The elbow actuator of an underwater arm pushes and pulls through this rod with 26.7 kN, 29 kN at peak. Its inner end screws into a bronze nut carrier, M24 × 1 and 15.5 mm deep; its outer end takes an eye's M18 × 1 stud, 20 mm long. The eye's shoulder must lie 165.6 mm from the rod's inner end. Over a 128 mm stroke the rod slides through a bush, a seal and a wiper over a length of 20 mm, with oil on one side and sea on the other. When it retracts, a 16 mm ball screw enters it until it meets the stud. Twelve a year are needed.

The screw has to go inside, so the rod is hollow: a 17 mm bore clears it by 0.5 mm all round. 316 stands up to the sea. Seamless tube of it would save most of the drilling, but is too soft for the outer end, so the rod is drilled from strain-hardened bar.

The seal fixes the outside, ground to 23.96 mm. At the root of the M24 thread 26.7 kN on 180 mm² is 148 MPa, and 161 at peak, against the bar's yield of 515.

At the outer end the bore opens to M18 × 1 for 22 mm, so the 20 mm stud seats on its shoulder and not on the thread's end. A cone there, 1.6 mm off the diameter over 2 mm, lets the rod enter the seal without cutting its lip. It leaves 109 mm² of end face, which a full push loads with 245 MPa, and the peak with 266. That is 20 and 30% over the 205 at which plain 316 tube yields: its face would settle, and the eye could work loose. The strain-hardened bar yields at 515 MPa, 1.9 times the peak, as long as it is never heated. The joint must still be tested at full push.

The bore and the threads are cut first, then the outside is ground. Thread sealant at the outer end keeps oil and sea apart; the inner end has oil on both sides, and there it only helps to hold the thread.

The model, in CadQuery, gives the rod's shape; its first lines name the strain-hardened bar and the thread sealant:

```python
"""Elbow rod.

Cut from strain-hardened 316 bar, which yields at 515 MPa and is never heated; both threads go in with thread sealant."""

import cadquery as cq

RUN = 0.04  # running clearance, taken off the shaft
EDGE = 0.5  # lead-in chamfers
ROD_LEAD_IN = (1.6, 2)

# screw
NOSE_L = 12
ROD = 24
ROD_BORE = 17
STUD = 18
CARRIER = 30

CAP_SKIRT = 15
CAP_L = 35
STUD_L = 20

# elbow ram
END = 488
EYE_NECK = 20
LONGEST = 638.6

length = LONGEST - EYE_NECK - (END - CAP_L + CAP_SKIRT) + CARRIER - NOSE_L - 3
stud_floor = length - STUD_L - 2  # the end of the tapped thread, left sharp

r_rod = (ROD - RUN) / 2
r_tip = r_rod - ROD_LEAD_IN[0] / 2
r_bore = ROD_BORE / 2
r_stud = STUD / 2

# Half the turned piece, about z
rod = (
    cq.Workplane("XZ")
    .polyline([
        (r_bore + EDGE, 0),
        (r_rod - EDGE, 0),
        (r_rod, EDGE),
        (r_rod, length - ROD_LEAD_IN[1]),
        (r_tip, length),
        (r_stud + EDGE, length),
        (r_stud, length - EDGE),
        (r_stud, stud_floor),
        (r_bore, stud_floor),
        (r_bore, EDGE),
    ])
    .close()
    .revolve(360, (0, 0, 0), (0, 1, 0))
)

result = rod
```
